This fixed axle carries a belt roller between the two walls of a drive head and also sets the distance between those walls. Each wall has a 12 mm seat, 3 mm deep, with a 5.5 mm hole through its centre; the seat floors are to stand 82 mm apart. In the middle sit two ball bearings, 12 x 28 x 8 mm, with their inner rings 14 mm apart; a ring's shoulder is 17.1 mm across. Loose sleeves fill the space from bearings to walls. The belt presses on the roller with up to 2,040 N, shared by both bearings. Make 800 a year, for dry indoor use.

Bending decides the material. Each bearing brings 1,020 N at 11 mm from the middle, and the wall's seat holds at 39.5 mm, so the moment is 1,020 × 28.5 = 29 N m. The weakest section is the 11.6 mm grinding relief beside the collar, with 190 MPa. Mild steel would leave little margin, so I use C45, turned from bar.

The journals are ground to 11.98 mm, a slip fit in bearings and seats. A collar 16 mm across and 14 mm long keeps the inner rings apart and stays below their 17.1 mm shoulders. The reliefs let the grinding wheel run up to it.

An M5 thread 12 mm deep in each end lets screws through the walls draw the axle onto both seat floors. Its 82 mm length then sets the walls' distance. Blackening protects it indoors.

CAD program (CadQuery, mm):

```python
"""Idler axle."""

import cadquery as cq

PITCH = {3: 0.5, 4: 0.7, 5: 0.8, 8: 1, 12: 1.75}  # M8 is a fine thread
MOUTH = 1.2  # a tapped hole is chamfered to this many diameters
RUN_OUT = 2  # pitches of drilled hole under a blind thread
LEAD = 0.5  # lead-in of bores and shafts
EASY = 0.02
RELIEF_W, RELIEF_DEEP = 1.5, 0.2  # run-out for the wheel at ground shoulders
PLATE = 10  # thickness of each wall
HEAD_W = 96
IDLER_W = 30
B6001 = (12, 28, 8, 17.1, 0.3)  # bore, outside, width, over the inner ring, corners
SPACER_D = 16
AXLE_SEAT = 3
AXLE_THREAD = 12
AXLE_L = HEAD_W - 2 * PLATE + 2 * AXLE_SEAT  # its screws draw it onto the floors of both seats, which sets the walls' distance
BOTH = (-1, 1)


def tap_drill(d):
    return round(d - PITCH[d], 1)


def tapped_hole(part, face, d, depth):
    part = part.faces(face).workplane().cskHole(d, MOUTH * d, 90, depth)
    return part.faces(face).workplane().hole(tap_drill(d), depth + RUN_OUT * PITCH[d])


def reliefs(*places):
    """Grooves in the journals of a shaft along z, each (diameter, z of the shoulder, the side of it on which the journal lies)."""
    return (
        cq.Workplane("XZ")
        .pushPoints([(d / 2, shoulder + side * RELIEF_W / 2) for d, shoulder, side in places])
        .rect(2 * RELIEF_DEEP, RELIEF_W)
        .revolve(360, (0, 0, 0), (0, 1, 0))
    )


axle = (
    cq.Workplane("XY")
    .cylinder(AXLE_L, (B6001[0] - EASY) / 2)
    .faces("|Z")
    .edges()
    .chamfer(LEAD)
    .union(cq.Workplane("XY").cylinder(IDLER_W - 2 * B6001[2], SPACER_D / 2))
    .cut(reliefs(*[(B6001[0], s * (IDLER_W / 2 - B6001[2]), s) for s in BOTH]))
)
for end in ("<Z", ">Z"):
    axle = tapped_hole(axle, end, 5, AXLE_THREAD)

result = axle
```
